Needed: 2,000 small rollers a year. Each sits in the heel of a gripper finger, where a piston's flat face pushes on it to close the jaw.

- It turns on a fixed, hardened pin 2.0 mm in diameter.
- The slot round it is 4.0 mm wide. Its floor lies 2.5 mm from the pin's axis.
- On the piston's side the finger's heel reaches up to 1.85 mm from that axis as the finger swings, and the roller alone may touch the piston. The piston's face will be placed to suit the roller.
- Load: 52 N at most, 180 times a minute, with grease. The face is hard anodised aluminium.

The bore is 0.1 mm wider than the pin, so the piston pushes the roller 0.05 mm off the pin's axis, toward the slot's floor. The diameter therefore has to lie between 3.8 mm, where the heel would touch the piston, and 4.9 mm, where the roller would rub on the slot's floor. At 4.4 mm it stands at least 0.3 mm proud of the heel and clears the floor by 0.25 mm. A larger roller is also kinder to the aluminium.

The length is 3.8 mm, which leaves 0.2 mm of side play in the slot. With 0.3 mm chamfers at both ends of the bore, 52 N on 2 x 3.2 mm of pin is 8 MPa, low enough for a plain greased bore of 2.1 mm.

It is turned and reamed from 100Cr6, hardened, and ground centreless. The outer edges are chamfered 0.3 mm so that they do not dig into the piston.

CAD program (build123d, mm):

```python
"""Side roller."""

from build123d import *

EDGE = 0.3
SIDE_ROLLER_D = 4.4
SIDE_ROLLER_L = 3.8
ROLLER_BORE = 2.1
BASE = (Align.CENTER, Align.CENTER, Align.MIN)


def sunk(d, depth, mouth):
    """A hole with a 90 degree lead-in, at the current locations."""
    CounterSinkHole(d / 2, mouth / 2, depth, 90)


d = SIDE_ROLLER_D
bore = ROLLER_BORE
length = SIDE_ROLLER_L
edge = EDGE

with BuildPart() as roller:
    Cylinder(d / 2, length, align=BASE)
    chamfer(roller.edges().filter_by(GeomType.CIRCLE), edge)
    with Locations(Pos(0, 0, length), Rot(180, 0, 0)):
        sunk(bore, length, bore + 2 * EDGE)

result = roller.part
```
